A guide roller that leads cut foil out of a slitter stands between two posts, in which its height is set by hand; 80 posts are needed a year. Heights are from the deck, which has holes for M5 screws 12 either side of the post's centre, along the foil's run: the roller's axis lies at 140, ±5, and its slider runs on the post's inner face, reaching in with a threaded block 14.9 wide and 10 high, 14 below the axis, and a 12.9 peg 52.5 below. A 6 mm setting screw comes down into the block from a shoulder at 155, and is held by a keeper screw, which crosses 10 below that shoulder and 5.3 aside, with a 90° countersunk head flush with the post's outer face, a 6 mm shank that ends 7 below that face, and an M3 tip; the foil, at 97 N, can load the roller with 194 N.

Each post carries about half the roller's load, 97 N, up to 145 above the deck. With its 40 width along the foil's run, and 12 thick, it sees 97 × 145 / (12 × 40² / 6) = 4.4 MPa at the foot, or 5 at the screw holes, so aluminium is enough. The post is milled from 6061-T6, 155 high, and tumbled to break its edges.

Two openings guide the slider. The window is 15 x 20, so the block, 10 high, moves 5 each way and its ends are the stops. The slot for the peg is 13 x 31 and allows 9 each way, so it never stops the slider first. As they lie 38.5 apart, they keep the slider upright.

A reamed 6 mm bore leads the setting screw from the top into the window. The keeper's hole crosses it, countersunk at the outer face and M3 at the inner one. Two M5 threads, 15 deep, take the foot screws.

CAD program (build123d, mm):

```python
"""Tall post."""

from build123d import *

def both(size, middle=0):
    return (middle - size, middle + size)


PITCH = {3: 0.5, 4: 0.7, 5: 0.8, 6: 1, 8: 1.25, 10: 1.5}
CORE = {3: 2.5, 4: 3.3, 5: 4.2, 6: 5, 8: 6.8, 10: 8.5}
CLEAR = {3: 3.4, 4: 4.5, 5: 5.5, 6: 6.6, 8: 9}
POSTS = [(-155, 115), (96, 155), (161, 115)]
POST_W = 40
POST_T = 12
POST_FEET = both(12)
WINDOW_DROP = 29
SLOT_DROP = 67.5
KEEPER = (-5.3, 10)  # aside, and from the top
WINDOW = (15, 20)
SLOT = (13, 31)
POST_BORE = 6
KEEPER_D = 6
KEEPER_L = 7
CUT = Mode.SUBTRACT
ON, UNDER = (Align.CENTER, Align.CENTER, Align.MIN), (Align.CENTER, Align.CENTER, Align.MAX)


def up(x=0, y=0, z=0, spin=0):
    return Pos(x, y, z) * Rot(0, 0, spin)


def down(x=0, y=0, z=0, spin=0):
    return Pos(x, y, z) * Rot(180, 0, 0) * Rot(0, 0, spin)


def front(x=0, y=0, z=0, spin=0):
    return Pos(x, y, z) * Rot(90, 0, 0) * Rot(0, 0, spin)


def oblong(width, height, radius=0, at=((0, 0),)):
    with BuildSketch() as sketch:
        with Locations(*at):
            if 2 * radius >= min(width, height):
                SlotOverall(max(width, height), min(width, height), rotation=90 * (height > width))
            elif radius:
                RectangleRounded(width, height, radius)
            else:
                Rectangle(width, height)
    return sketch.sketch


def pad(sketch, z0, z1, place=Location(), mode=Mode.ADD):
    add(extrude(place * Pos(0, 0, z0) * sketch, z1 - z0, dir=Plane(place).z_dir, mode=Mode.PRIVATE), mode=mode)


def holes(places, diameter, depth):
    with Locations(*places):
        Cylinder(diameter / 2, depth, align=UNDER, mode=CUT)


def blind(places, diameter, depth):
    holes(places, diameter, depth)
    with Locations(*[place * Pos(0, 0, -depth) for place in places]):
        Cone(0, diameter / 2, 0.3 * diameter, align=UNDER, mode=CUT)


def tapped(places, thread, depth):
    blind(places, CORE[thread], depth + 2 * PITCH[thread])
    holes(places, thread, depth)


def countersunk(places, thread, depth, hole=None):
    holes(places, hole or CLEAR[thread], depth)
    with Locations(*places):
        Cone(0, 1.12 * thread, 1.12 * thread, align=UNDER, mode=CUT)


height = POSTS[1][1]

with BuildPart() as body:
    Box(POST_W, POST_T, height, align=ON)
    pad(oblong(*WINDOW, 3, [(0, height - WINDOW_DROP)]), *both(POST_T / 2), front(), CUT)
    pad(oblong(*SLOT, SLOT[0] / 2, [(0, height - SLOT_DROP)]), *both(POST_T / 2), front(), CUT)
    holes([up(z=height)], POST_BORE, WINDOW_DROP)  # reamed
    keeper = [front(KEEPER[0], -POST_T / 2, height - KEEPER[1])]
    countersunk(keeper, KEEPER_D, KEEPER_L + 0.5, KEEPER_D)
    holes(keeper, 3, POST_T)  # M3
    tapped([down(x) for x in POST_FEET], 5, 15)

result = body.part
```
